When the user presses a knob, a folding leg comes unlocked. Your part is the slider between knob and lock pin.

It runs in a 10 mm bore in a fixed steel tube. Measure from its front end. A stud, M5, screws 8 mm into that end and leads to the knob. A hardened cross pin, 6 mm thick and 50 long, must sit firmly in it with its axis at 32 mm. The tube's own slot guides the pin and takes the leg's turning load, so the slider only moves the pin. A spring, 9 mm across, pushes on the rear end with 14 to 24 N; it needs that end to lie between 46 and 47 mm. The stroke is 6 mm.

A heavy hand may press with 100 N. Some damp gets in. 4,000 a year, please.

It is a round bar with holes, so it is turned from free-cutting steel, which gives a clean thread and a smooth running face. The diameter is 9.94 mm, which leaves 0.06 of play in the bore: it slides freely, yet the pin stays square to the slot.

The cross hole is reamed to 5.98 mm, so the 6 mm pin presses in and needs no other fixing. This is also the weakest place, with about 20 mm² left beside the pin. Even 100 N makes only 5 MPa there.

The front end is tapped M5 for 11 mm and drilled to 15. The stud's 8 mm goes in fully, and 14 mm of solid steel still lies between the drilling and the cross hole. At 46.5 mm the rear end is flat for the spring. Both ends have 0.5 mm chamfers so that they enter the bore easily. A thin nickel coat keeps rust from jamming it without using up the play.

The model, in CadQuery:

```python
"""Lock plunger. It lies along z, and LOCK_Y and PLUNGER_Y are places on that axis: z = 0 is the middle of the fixed tube, and the front end is at z = -72.5."""

import cadquery as cq

PLUNGER_D = 10
LOCK_PIN = 6
LOCK_Y = -40.5
PLUNGER_Y = (-72.5, -26)

PLUNGER_FIT = PLUNGER_D - 0.06
LOCK_SEAT = LOCK_PIN - 0.02
PLUNGER_TAP = 11
PLUNGER_DRILL = 15

r, (front, rear) = PLUNGER_FIT / 2, PLUNGER_Y

plunger = (
    cq.Workplane("XY", origin=(0, 0, front))
    .circle(r)
    .extrude(rear - front)
    .edges("%CIRCLE")
    .chamfer(0.5)
    .faces("<Z")
    .workplane(origin=(0, 0, front))
    .hole(2 * 2.1, PLUNGER_DRILL)
    .faces("<Z")
    .workplane(origin=(0, 0, front))
    .hole(2 * 2.5, PLUNGER_TAP)
)

lock_hole = (
    cq.Workplane("YZ", origin=(0, 0, LOCK_Y))
    .circle(LOCK_SEAT / 2)
    .extrude(PLUNGER_D, both=True)
)

result = plunger.cut(lock_hole)
```
